A 25 kg dry vacuum pump sits low in our bench and comes out through the rear for its yearly service. I need the piece it stands on, so that pump and support go in and out together.

Origin midway between two frame rails that run front to back. The rails are 45 wide, their centrelines at x = ±227.5, with flat tops and M6 slot nuts that can sit anywhere along them. The pump has four rubber feet, 36 mm across, at x = ±150, y = ±90, each with an M6 thread from below. Keep within 320 mm front to back. Under the piece, between the rails, there is at least 50 mm free.

The pump runs for weeks and shakes a little. The air is dry. Twelve a year.

A flat plate is enough here, if it is stiff enough across the 455 mm between rail centres. Each pair of feet brings 123 N at 77.5 mm from a rail's centreline, a moment of 9.5 N m. In 3 mm steel, 280 long less two holes, that is 9500 / (267 × 3² / 6) = 24 MPa, and the middle sags about 1.8 mm. The rubber feet take that up.

So the tray is laser-cut from DC01, 500 x 280 x 3, with no folds. The 500 mm cover both rails fully. Four 6.6 mm holes at ±227.5, ±100 meet the slot nuts, and four at ±150, ±90 take the pump's screws from below, where there is room for the heads.

The corners have a 5 mm radius, because the tray is carried by hand. Powder coating keeps the steel from rusting.

The model, in OpenSCAD:

```openscad
// Pump tray.

$fn = 96;

eps = 0.01;

CLEAR_M6 = 6.6;
CELL = 45;
PUMP_RAIL_X = 400;
MIDDLE_RAIL_X = 855;
TRAY_T = 3;
TRAY_DEPTH = 280;
TRAY_R = 5;
TRAY_SCREWS = corners((MIDDLE_RAIL_X - PUMP_RAIL_X) / 2, 100);
PUMP_FEET = corners(150, 90);

function corners(x, y) = [for (i = [-x, x], j = [-y, y]) [i, j]];

// A plate centred in x and y with its top at z = 0; r rounds the edges along z.
module slab(width, height, t, r) {
    translate([0, 0, -t])
        linear_extrude(t)
            offset(r)
                square([width - 2 * r, height - 2 * r], center = true);
}

// Holes down from z = 0 through a plate of thickness depth.
module drill(d, starts, depth) {
    for (start = starts)
        translate([start[0], start[1], -depth - eps])
            cylinder(d = d, h = depth + 2 * eps);
}

difference() {
    slab(MIDDLE_RAIL_X - PUMP_RAIL_X + CELL, TRAY_DEPTH, TRAY_T, TRAY_R);
    drill(CLEAR_M6, TRAY_SCREWS, TRAY_T);
    drill(CLEAR_M6, PUMP_FEET, TRAY_T);
}
```
